This part closes the rear of a fan-cooled motor and carries its rear bearing. Sizes in mm from its outer face, angles anticlockwise from the right, seen from outside.

- Fits a sleeve of 82 bore, whose lips fold over a 3 radius corner. The stator's face lies 27 in.
- Bearing: a 16 ball, centre 4 in, which must swivel. The shaft is 7.91.
- Bolts of 4.17 at 0° and 180°, radius 35.5, clamp it to the stator.
- Oil cups with 46 flanges sit on both faces, on four 2 rivets at radius 20, from 72°. Oil must pass between them.
- A 5 oil tube is pressed in at 90°, 6 in.
- The sleeve has eight 10 air outlets, 14 in, every 45° from 22.5°. Cooling air must enter the face.
- A cable grommet, 9 across, sits at 270°, 18.5 in. An earth stud is welded on at 241°, radius 31.
- Axial load 10 N. 3,000 a year.

A cup with a seat in its floor suits drawing, and 1 mm DC01 draws well. I blank it, draw cup and seat, then pierce it, so that drawing doesn't distort the holes.

The skirt is 27 mm deep and lands on the stator's rim; that edge is ground to seat squarely. The corner has the 3 mm radius that the lips fold over. The bearing seat is a cone rising 3 mm from the face, with a 10 mm hole for the shaft. A cone touches a ball on a circle, so the ball can swivel into line.

Three 4 mm holes at radius 12.5 let oil pass between the cups. Eight 10 mm air holes at radius 30.5 give 628 mm², the same as the outlets, which are repeated in the skirt. They leave the stud's place blank. A notch 11 mm wide and 14 mm deep in the skirt clears the grommet. The tube's hole is 4.9 mm, for a press fit.

CAD program (CadQuery, mm):

```python
"""Rear shield."""

from math import cos, radians, sin
import cadquery as cq

SHEET = 1
STACK = 30.5
MOTOR_D, SKIRT, SHIELD_R = 84, 27, 3
FRAME_BORE, MOTOR_L = MOTOR_D - 2 * SHEET, 2 * SKIRT + STACK
SHIELD_D = FRAME_BORE
OILER_Z = 6
TUBE_HOLE = 4.9
AIR_D, AIR_CIRCLE, AIR_ANGLES = 10, 30.5, (30, 60, 90, 120, 150, 210, 300, 330)  # air enters the rear shield's face
OUTLET_Z, OUTLET_ANGLES = 14, [22.5 + 45 * k for k in range(8)]  # and leaves past the coil ends, under the shell
LEAD_Z = -66
LEAD_NOTCH = 11
LEAD_NOTCH_L = SKIRT - MOTOR_L - LEAD_Z + LEAD_NOTCH / 2
STUD_X = 35.5
STUD_HOLE = 4.5
RIVET_CIRCLE = 20
RIVET_ANGLE = 72
RIVET_HOLE = 2.1
BALL_D = 16
BALL_Z = -4
SOCKET_ANGLE, SOCKET_H, SOCKET_HOLE, OIL_HOLES, OIL_HOLE, OIL_CIRCLE = 35, 3, 10, 3, 4, 12.5


def radial(d, z, angle):
    """Cutter on the axis that looks outward, for a hole in a wall."""
    cutter = cq.Workplane("YZ", origin=(0, 0, z)).circle(d / 2).extrude(MOTOR_D)
    return cutter.rotate((0, 0, 0), (0, 0, 1), angle)


def shield_pressing(skirt=SKIRT):
    """A cup with a cone in its floor that the bearing's ball seats in."""
    slope = radians(SOCKET_ANGLE)

    def cone(z, gap):
        """Point at height z on the cone that stands off the ball by the gap."""
        return ((BALL_D / 2 + gap - (z - BALL_Z) * sin(slope)) / cos(slope), z)

    r = SHIELD_D / 2
    outside = [cone(SOCKET_H, SHEET), cone(0, SHEET), (r, 0)]
    inside = [cone(SOCKET_H - SHEET, 0), cone(-SHEET, 0), (r - SHEET, -SHEET)]
    points = [
        (0, SOCKET_H), *outside, (r, -skirt),
        (r - SHEET, -skirt), *reversed(inside), (0, SOCKET_H - SHEET),
    ]
    section = cq.Sketch().polygon([*points, points[0]])
    bends = [
        *zip(outside, (2 * SHEET, SHEET, SHIELD_R)),
        *zip(inside, (SHEET, 2 * SHEET, SHIELD_R - SHEET)),
    ]
    for (x, z), radius in bends:
        section = section.vertices(cq.selectors.NearestToPointSelector((x, z, 0))).fillet(radius).reset()
    return cq.Workplane("XZ").placeSketch(section).revolve(360, (0, 0, 0), (0, 1, 0))


def make_end_shield():
    holes = (
        cq.Workplane("XY")
        .circle(SOCKET_HOLE / 2).extrude(SKIRT, both=True)
        .polarArray(OIL_CIRCLE, 0, 360, OIL_HOLES).circle(OIL_HOLE / 2).extrude(SKIRT, both=True)
        .polarArray(RIVET_CIRCLE, RIVET_ANGLE, 360, 4).circle(RIVET_HOLE / 2).extrude(SKIRT, both=True)
        .pushPoints([(STUD_X, 0), (-STUD_X, 0)]).circle(STUD_HOLE / 2).extrude(SKIRT, both=True)
    )
    return shield_pressing().cut(holes).cut(radial(TUBE_HOLE, -OILER_Z, 90))


air_places = [(AIR_CIRCLE * cos(radians(a)), AIR_CIRCLE * sin(radians(a))) for a in AIR_ANGLES]
air_holes = cq.Workplane("XY").pushPoints(air_places).circle(AIR_D / 2).extrude(SKIRT, both=True)
shield = make_end_shield().cut(air_holes)
for angle in OUTLET_ANGLES:
    shield = shield.cut(radial(AIR_D, -OUTLET_Z, angle))

# clears the lead grommet
lead_notch = (
    cq.Workplane("XZ", origin=(0, 0, -SKIRT))
    .slot2D(2 * LEAD_NOTCH_L, LEAD_NOTCH, 90)
    .extrude(MOTOR_D)
)

result = shield.cut(lead_notch)
```
